We need the rear cover of a servo motor, 50,000 a year. It keeps spray off the encoder, and it is what the motor stands on at the bench. Measure from the shaft axis and from the cover's back, z = 0; the joint with the rear shield is at z = 30. The shield has a 73.96 spigot, 4 long, with an O-ring that wants a 74 bore. Its outline is 80 square, with corners cut back to walls 26 from the axis and R39.5. Four bolt heads, 7 across and 4 high, stand on it at (22, -35.8) and every quarter turn. It has M4 threads, 8 deep, at (-22, -35.8) and every quarter turn. The encoder and its wires fill radius 33 from z = 5 up. A 7 mm lead leaves on the +y side at z = 9, in an outlet held by M2.5 screws at x = ±8.5, z = 12.7. About 85 °C.

A closed box with pockets at both ends is a die casting: A380, 1 degree of draft outside, then faced, bored, drilled and painted, with the rim's face and the bore masked: paint would fill the 0.02 a side round the spigot, and the bare joint earths the cover. Only the seat for the spigot is bored, 74 across and 4.5 deep. Below it the cavity keeps its cast taper down to a 2.5 floor, and the wall at the rim, below its 0.5 chamfer, is 3 in the middle of each side, 2.5 in the corner recesses and only 1.2 beside the tie bolts' heads.

The screws sit low, in pockets 6 deep from the back, so an M4 x 30 reaches 6 mm into the shield's thread and its head stays off the bench. A pocket's edge lies 39.55 from the middle, while the drafted side there is at 39.5. A closed pocket is impossible, so each opens to the side and to the corner recess. The tie bolts' heads get like pockets in the rim, 4.5 deep. The outlet's threads are tapped through the side wall, which is about 4.6 thick there. They open into the encoder's room, so their screws are set in locking compound, which keeps spray out.

The model, in build123d:

```python
"""Encoder cover."""

import math
from build123d import *

FRAME = 80
COVER_H = 30
RECESS_WALL, RECESS_R, RECESS_EDGE_R, RECESS_ROOT_R = 26, 39.5, 2.5, 1  # corner recesses, for the mounting screws
DRAFT, CORE_DRAFT, STOCK, LEAD_IN = 1, 3, 0.5, 0.5  # degrees a side outside, and inside for the cover screws' pockets (all other cores have half of it a side); machining stock; chamfers
TIE_AT, COVER_SCREW_AT = (22, -35.8), (-22, -35.8)  # each four times, in a pinwheel
POCKET_R, TIE_POCKET_H, COVER_POCKET_H = 3.75, 4.5, 6
BORE_D = 74
COVER_FLOOR, COVER_EDGE_R, COVER_SEAT_L = 2.5, 1.2, 4.5
M4_CLEAR = 4.5
SIGNAL_Z = 9
SIGNAL_HOLE_D = 7.2
SIGNAL_SCREW_AT = (8.5, 3.7)
DOWN = (Align.CENTER, Align.CENTER, Align.MAX)


def slope(degrees):
    return math.tan(math.radians(degrees))


def pinwheel(at, z=0):
    """The same place on each of the case's four sides."""
    return [Rot(0, 0, 90 * k) * Pos(*at, z) for k in range(4)]


def both_sides(at, z=0):
    return [(side * at[0], at[1], z) for side in (-1, 1)]


def half_section(points):
    """A closed outline of (radius, z), to revolve about Z."""
    with BuildSketch(Plane.XZ) as section:
        Polygon(*points, align=None)
    return section.sketch


def case_outline(z):
    """The square of the case with its four corner recesses."""
    with BuildSketch(Plane.XY.offset(z)) as outline:
        Rectangle(FRAME, 2 * RECESS_WALL)
        Rectangle(2 * RECESS_WALL, FRAME)
        Circle(RECESS_R)
        roots = [v for v in outline.vertices() if math.hypot(v.X, v.Y) < FRAME / 2]
        fillet(roots, RECESS_ROOT_R)
        fillet([v for v in outline.vertices() if math.hypot(v.X, v.Y) > FRAME / 2 + 5], RECESS_EDGE_R)
    return outline.sketch


def head_pockets(at, z):
    """Room for four screw heads, each open to its side and to its corner recess."""
    reach = 12
    middle = (at[0] + math.copysign(reach / 2 - POCKET_R, at[0]), at[1] - reach / 2 + POCKET_R)
    with BuildSketch(Plane.XY.offset(z)) as pockets:
        with Locations(*pinwheel(middle)):
            RectangleRounded(reach, reach, POCKET_R)
    return pockets.sketch


def cored(diameter, depth):
    """The tapered hole that a core pin leaves, from z = 0 down."""
    with BuildPart() as pin:
        Cone(diameter / 2 - depth * slope(CORE_DRAFT / 2), diameter / 2, depth, align=DOWN)
    return pin.part


def cover_face(z):
    """How far the cover's drafted side is from the axis at height z."""
    return FRAME / 2 - (COVER_H + STOCK - z) * slope(DRAFT)


SIGNAL_PLACE = Pos(0, cover_face(SIGNAL_Z), SIGNAL_Z) * Rot(-DRAFT, 0, 0) * Location(Plane((0, 0, 0), x_dir=(-1, 0, 0), z_dir=(0, 1, 0)))


def tie_pockets():
    with BuildPart() as pockets:
        extrude(head_pockets(TIE_AT, COVER_H - TIE_POCKET_H), TIE_POCKET_H + STOCK, taper=-CORE_DRAFT / 2)
    return pockets.part


def encoder_cover_casting():
    """As it leaves the die; z = 0 is its back, and the die parts just above the finished rim."""
    top = COVER_H + STOCK
    with BuildPart() as room:
        with Locations((0, 0, top)):
            add(cored(BORE_D - 0.8, top - COVER_FLOOR))
        fillet(room.faces().sort_by(Axis.Z)[0].edges(), 2)
    with BuildPart() as casting:
        extrude(case_outline(top), -top, taper=DRAFT)
        fillet(casting.faces().sort_by(Axis.Z)[0].edges(), COVER_EDGE_R)
        add(room.part, mode=Mode.SUBTRACT)
        extrude(head_pockets(COVER_SCREW_AT, COVER_POCKET_H), -COVER_POCKET_H, taper=-CORE_DRAFT, mode=Mode.SUBTRACT)
        add(tie_pockets(), mode=Mode.SUBTRACT)
        with Locations(*pinwheel(TIE_AT, COVER_H - TIE_POCKET_H)):  # lightening
            add(cored(M4_CLEAR + 0.6, 17), mode=Mode.SUBTRACT)
        with Locations(*pinwheel(COVER_SCREW_AT, top)):
            add(cored(M4_CLEAR - 0.4, 14), mode=Mode.SUBTRACT)
    return casting.part


r = BORE_D / 2
with BuildPart() as cover:
    add(encoder_cover_casting())
    revolve(half_section([(0, COVER_H - COVER_SEAT_L), (r, COVER_H - COVER_SEAT_L), (r, COVER_H - LEAD_IN), (r + LEAD_IN, COVER_H),
                          (FRAME, COVER_H), (FRAME, COVER_H + 1), (0, COVER_H + 1)]), Axis.Z, mode=Mode.SUBTRACT)
    with Locations(*pinwheel(COVER_SCREW_AT)):
        Hole(M4_CLEAR / 2)
    with BuildSketch(Plane(SIGNAL_PLACE).offset(1)):  # the lead's hole and two threads M2.5
        Circle(SIGNAL_HOLE_D / 2)
        with Locations(*both_sides(SIGNAL_SCREW_AT)):
            Circle(2.5 / 2)
    extrude(amount=-8, mode=Mode.SUBTRACT)

result = cover.part
```
